Design the plate that closes each end of a hydraulic oil tank on a small field vehicle.

1. In section the tank's other walls measure 200 mm front to back and 240 mm high on the outside, above a flat base plate. Rear wall and top are one sheet, bent to an outside radius of 6 mm. The front wall is separate. All are 3 mm thick.
2. The walls end flush at each side, and the end plate may lie over their edges.
3. The tank holds 16 litres of oil, vented, with up to 0.03 bar inside. Rough ground gives 3 g.
4. The joint must stay oil-tight for the machine's life.
5. The same part should fit left and right. 60 are needed a year.

At 3 g a full tank presses on the plate's foot with 870 x 9.81 x 0.24 x 3 = 6.1 kPa, and the vent adds 3. A 3 mm plate held at its edges sees about 16 MPa, so strength doesn't set the thickness. I take 3 mm S235 because it can be welded all round without burning through.

The plate covers the 200 x 240 mm section, all but the tip of the front top corner, and lies over the walls' edges. The seam then runs on the outside, where it is easy to reach and to check for leaks.

Both top corners have a 6 mm radius. The rear one follows the bent sheet. The front one doesn't need it, and a flat plate with one round corner would fit either end too, turned over. But a symmetrical plate can't be fitted the wrong way round, and it still covers the inside corner there, by 1.8 mm. The walls' square tip stands 2.5 mm past the radius, so the weld must follow the radius and close the tip as well. The blank is laser cut and needs no fold.

CAD program (CadQuery, mm):

```python
"""Oil tank end, drawn lying flat: x runs front to back from the middle, y up from the base plate, z through the thickness."""

import cadquery as cq

OIL_L = 200
OIL_H = 240
OIL_T = 3

result = (
    cq.Workplane("XY")
    .box(OIL_L, OIL_H, OIL_T, centered=(True, False, False))
    .edges("|Z and >Y")
    .fillet(2 * OIL_T)
)
```
